- A bought drive wheel unit is bolted between the two side plates of a welded steering fork. This part fills the gap so that the screws do not bend the fork.
- Datum: the wheel's axis. On each side, four M10 screws sit 76 mm fore and aft of it and 30 mm above and below.
- The unit's mounting faces are 124 mm apart and reach out to a radius of 100 mm.
- The fork plates are nominally 126 mm apart. Welding scatter leaves 0.5 to 2 mm a side.
- Each fork plate has a slot for the motor, with edges 56 mm either side of the axis.
- The wheel's peak torque of 400 N m, its thrust at the tyre's radius of 150 mm and its share of the machine's 1400 kg pass through the eight screwed joints.
- Wet floors and road dirt.
- 800 a year.

The gap differs from fork to fork, so the thickness has to be picked at assembly. That points to flat sheet: 1 mm is the nominal piece, and the same outline is cut from 0.5 to 2 mm stock.

One strip covers an upper and a lower screw. With two holes it cannot turn while the screws go in, and a fork needs four pieces instead of eight loose washers. The strip is 26 x 86 mm with 11 mm holes 60 mm apart. Its inner edge lies 63 mm from the axis, 7 mm clear of the motor slot. The whole strip lies within the 100 mm radius of the unit's face.

Peak torque puts only 400 / 0.082 / 8 = 0.6 kN across each screw. The thrust adds 400 / 0.15 / 8 = 0.3 kN, and the weight, even if all of it stood on this wheel, 1400 x 9.81 / 8 = 1.7 kN. That is 2.7 kN at most, and an M10 screw of class 8.8 tightened to 25 kN holds 0.12 x 25 = 3 kN by friction, so the strip is simply squeezed. Galvanised DX51D resists the wet without a paint layer, which would creep under the screws. Laser cutting needs no tool for any thickness.

CAD program (OpenSCAD, mm):

```openscad
// Drive shim. The origin is midway between its two screws, 76 mm fore or aft of the wheel's axis; y is upright, and z = 0 lies on the drive unit's face.

$fn = 96;

DRIVE_SHIM_T = 1;
DRIVE_BOLT_Z = 30;
CLEARANCE_10 = 11;
SIDES = [-1, 1];
eps = 0.01;

module rounded_rectangle(size, r) {
    offset(r = r)
        square([size[0] - 2 * r, size[1] - 2 * r], center = true);
}

// Through holes along z.
module holes(d, at) {
    for (p = at)
        translate([p[0], p[1], -eps])
            cylinder(d = d, h = DRIVE_SHIM_T + 2 * eps);
}

difference() {
    linear_extrude(height = DRIVE_SHIM_T)
        rounded_rectangle([26, 2 * DRIVE_BOLT_Z + 26], 5);
    holes(CLEARANCE_10, [for (s = SIDES) [0, s * DRIVE_BOLT_Z]]);
}
```
